Disposable 200 µL filter tip for hand pipettes. Depths run from the mouth.

- Pipette cone: enters 7 mm, 4.75 mm across its end, widening 0.07 mm per mm. It must seal with 20 N at most and may arrive 0.7 mm off centre.
- Ejector sleeve: pushes on the mouth end with up to 17 N.
- Filter: bought porous plug, 4.5 mm across, 3.5 mm long, pressed in from the mouth; at least 1 mm below the cone, no glue.
- Carrier: seat at 19.5 mm, a 6.7 mm counterbore round a 5.8 mm hole that guides for 3.5 mm. The tip hangs freely, within 3° of upright.
- Neighbouring tips at 9 mm pitch; pack floor at 59.5 mm, to be cleared by 1.5 mm.
- Holds 200 µL with 2 mm of air under the filter.
- A stab may reach 50 N.
- Water and ethanol, 4 to 40 °C; irradiated.
- 48 million a year.

At 48 million a year this is a multi-cavity injection moulding in medical PP, with a wall near 0.3 mm and the gate at the flange.

A full-length taper fit would need 45 N or more, so a 4.8 mm ring at 5.4 mm depth seals alone. The cone stretches it 0.06 mm. The bore beside it is eased by 0.04 mm, and the ring is low enough to strip off the core. The mouth flares to 6.2 mm to catch an off-centre cone, and a 7.3 mm flange takes the ejector.

The filter seat narrows from 4.44 to 4.40 mm and ends in a step at 13.5 mm. The liquid stops 9.8 mm below it.

Twelve thick ribs end in shoulders with 1.85 mm² on the seat: 27 MPa at 50 N if shared evenly. They run on at 5.73 mm to guide the tip in its hole. Between the ribs the wall stays thin enough to stretch.

CAD program (CadQuery, mm):

```python
"""Tip."""

import cadquery as cq

TIP_L, COLLAR_L = 57.5, 19.5  # from the mouth to the point and to the shoulders
COLLAR_D, SHOULDER_D = 6.8, 6.5
SOCKET_D, SOCKET_TAPER, SOCKET_L = 5.2, 0.07, 10  # tip 200
SEATED, PRESS = 7, 0.04  # depth and press of a tip cone 200
SEAL_D, SEAL_DEPTH, SEAL_L = 4.8, 5.4, 0.8  # the sealing ring, which the seated cone stretches by 0.06
LEAD_IN, LEAD_IN_D = 0.5, 6.2
TIP_FLANGE_D, TIP_FLANGE_T = 7.3, 0.6
TIP_WALL = 0.3
FILTER_SEAT_D, FILTER_SEAT_END_D, FILTER_STOP_D = 4.44, 4.4, 4.2
CONE = [(25, 4.05), (43, 2.4)]  # depth and bore
ORIFICE_D = 0.5
POINT_WALL = 0.25
TIP_RIBS, THICK_RIB, THIN_RIB, THIN_RIB_H = 12, (0.55, 0.4), (0.3, 0.2), 0.1  # widths at top and foot
GUIDE_D, GUIDE_L, GUIDE_RAMP = 5.73, 3.5, 3  # the thick ribs below the shoulder, with 0.1 of play in the hole
FILTER_L = 3.5
FILTER_END = SOCKET_L + FILTER_L


def socket_d(depth):
    return SOCKET_D - SOCKET_TAPER * depth


def tip_bore():
    """Half section of the bore. The ring is low enough to strip off the core pin; beside it the socket
    is eased by the press, so that the ring alone seals and the seated cone just touches the taper."""
    eased = [(depth, socket_d(depth) + PRESS) for depth in (LEAD_IN, SEAL_DEPTH - SEAL_L / 2, SEAL_DEPTH + SEAL_L / 2, SEATED)]
    socket = [(depth, socket_d(depth)) for depth in (SEATED + LEAD_IN, SOCKET_L)]
    seat = [(SOCKET_L + LEAD_IN, FILTER_SEAT_D), (FILTER_END, FILTER_SEAT_END_D), (FILTER_END, FILTER_STOP_D)]
    upper = [(d / 2, -depth) for depth, d in [(0, 0), (0, LEAD_IN_D), *eased[:2]]]
    lower = [(d / 2, -depth) for depth, d in [*eased[2:], *socket, *seat, *CONE, (TIP_L, ORIFICE_D), (TIP_L, 0)]]
    return (
        cq.Workplane("XZ")
        .polyline([*lower, *upper])
        .threePointArc((SEAL_D / 2, -SEAL_DEPTH), lower[0])
        .close()
    )


rows = [(1, socket_d(1) + PRESS), (SOCKET_L, socket_d(SOCKET_L) + PRESS), (FILTER_END, FILTER_SEAT_END_D), *CONE]
skin = [(d / 2 + TIP_WALL, -depth) for depth, d in rows]
flange = [(0, 0), (TIP_FLANGE_D / 2, 0), (TIP_FLANGE_D / 2 - 0.02, -TIP_FLANGE_T)]
guide_end = COLLAR_L + GUIDE_L
thick = [(COLLAR_D / 2, -LEAD_IN), (SHOULDER_D / 2, -COLLAR_L), (GUIDE_D / 2, -COLLAR_L), (GUIDE_D / 2, -guide_end),
         (FILTER_STOP_D / 2, -guide_end - GUIDE_RAMP)]
thin = [(skin[0][0] + THIN_RIB_H, -LEAD_IN), (skin[1][0] + THIN_RIB_H, -SOCKET_L), (FILTER_SEAT_END_D / 2, -COLLAR_L)]
tip = (
    cq.Workplane("XZ")
    .polyline([*flange, *skin, (ORIFICE_D / 2 + POINT_WALL, -TIP_L), (0, -TIP_L)])
    .close()
    .revolve(360, (0, 0, 0), (0, 1, 0))
)
# Thick ribs carry the tip on its seat and keep it upright in its hole; the wall between the ribs stretches to seal
for crest, (top_w, foot_w), start in ((thick, THICK_RIB, 0), (thin, THIN_RIB, 180 / TIP_RIBS)):
    foot = crest[-1][1]
    taper = (
        cq.Workplane("YZ")
        .polyline([(-top_w / 2, 0), (-foot_w / 2, foot), (foot_w / 2, foot), (top_w / 2, 0)])
        .close()
        .extrude(COLLAR_D)
    )
    rib = (
        cq.Workplane("XZ")
        .polyline([*crest, (crest[-1][0], -LEAD_IN)])
        .close()
        .extrude(top_w, both=True)
        .intersect(taper)
    )
    for i in range(TIP_RIBS):
        tip = tip.union(rib.rotate((0, 0, 0), (0, 0, 1), start + i * 360 / TIP_RIBS))
tip = tip.cut(tip_bore().revolve(360, (0, 0, 0), (0, 1, 0)))

result = tip
```
